On a milling stand's handwheel the user reads the height in steps of 0.0254 mm, one turn being 1.27 mm, and must be able to set zero at any position. The dial turns by hand on the wheel's hub, 17.42 mm across and 17.5 mm long from its foot, the datum, up to the flat underside of the wheel. A hexagon screw head, 6.35 mm across flats and 2.2 mm thick, sits 8 mm off the axis with its upper face at 16 mm; it is drawn upwards to clamp the dial and bears on a ledge of the hub at its inner side. The hub's 10-32 set screw must go in through the dial, at 8.7 mm height where it crosses a radius of 10.7 mm, dipping outwards by 8°, and a fixed index, 24.5 mm across, lies 0.3 mm below the foot; 1,000 a year.

Fifty divisions make one turn. On a band 23.5 mm across they lie 1.48 mm apart, and 60° grooves 0.2 mm deep are 0.23 mm wide, fine enough to split by eye. Every fifth line is 4.5 mm long instead of 3 mm.

The clamp has to work at any angle, so the dial has a full ring inside for the screw head to hook: a groove 23 mm across and 2.5 mm high under a lip 1.5 mm thick with a 20 mm hole. The head reaches 1.2 mm under the lip and squeezes it against the wheel.

I turn it from aluminium, hard anodise it black and engrave the lines bright through the coat. The 17.5 mm bore leaves 0.08 mm on the hub, enough to turn freely.

Under the wheel is a knurled grip, 28 mm across and 6 mm high. The waist below it has a 5.1 mm hole through which the set screw passes.

The model, in FreeCAD:

```python
"""Dial."""

import math

import FreeCAD as App
import Part
from FreeCAD import Vector

LONG_EVERY = 5
HUB_H = 17.5
HUB_BORE = 17.5  # the dial's bore
JOURNAL_FLAT, HUB_SCREW_Z, NOTCH_ANGLE = 2.7, 9.8, 8  # the set screw's point, on a flat that slopes
BAND_D, BAND_H, WAIST_D, GRIP_D, GRIP_H = 23.5, 5, 21.5, 28, 6
DIVISIONS, LINE_DEPTH, LINE_SHORT, LINE_LONG = 50, 0.2, 3, 4.5  # 60 degree vees
LIP_D, LIP_T, HOOK_D, HOOK_W, ACCESS_D = 20, 1.5, 23, 2.5, 5.1

Z_AXIS = Vector(0, 0, 1)


def turned(*profile):
    """A solid of revolution from (diameter, z) corners."""
    points = [Vector(d / 2, 0, z) for d, z in profile]
    face = Part.Face(Part.makePolygon(points + points[:1]))
    return face.revolve(Vector(0, 0, 0), Z_AXIS, 360)


grip, lip = HUB_H - GRIP_H, HUB_H - LIP_T
dial = turned((HUB_BORE, 0), (BAND_D, 0), (BAND_D, BAND_H), (WAIST_D, BAND_H + (BAND_D - WAIST_D) / 2),
              (WAIST_D, grip), (GRIP_D, grip), (GRIP_D, HUB_H), (LIP_D, HUB_H), (LIP_D, lip),
              (HOOK_D, lip), (HOOK_D, lip - HOOK_W), (HUB_BORE, lip - HOOK_W))

root, mouth = BAND_D / 2 - LINE_DEPTH, BAND_D / 2 + LINE_DEPTH / 2
half_width = (mouth - root) * math.tan(math.radians(30))
vee = Part.Face(Part.makePolygon([
    Vector(root, 0, 0),
    Vector(mouth, -half_width, 0),
    Vector(mouth, half_width, 0),
    Vector(root, 0, 0),
]))
lines = []
for i in range(DIVISIONS):
    length = LINE_SHORT if i % LONG_EVERY else LINE_LONG
    line = vee.extrude(Vector(0, 0, length))
    lines.append(line.rotated(Vector(0, 0, 0), Z_AXIS, i * 360 / DIVISIONS))
dial = dial.cut(lines)

slope = math.radians(NOTCH_ANGLE)
access = Part.makeCylinder(  # passes the set screw
    ACCESS_D / 2,
    WAIST_D / 2,
    Vector(0, -JOURNAL_FLAT, HUB_SCREW_Z),
    Vector(0, -math.cos(slope), -math.sin(slope)),
)
dial = dial.cut(access)

result = dial
Part.show(result)
```
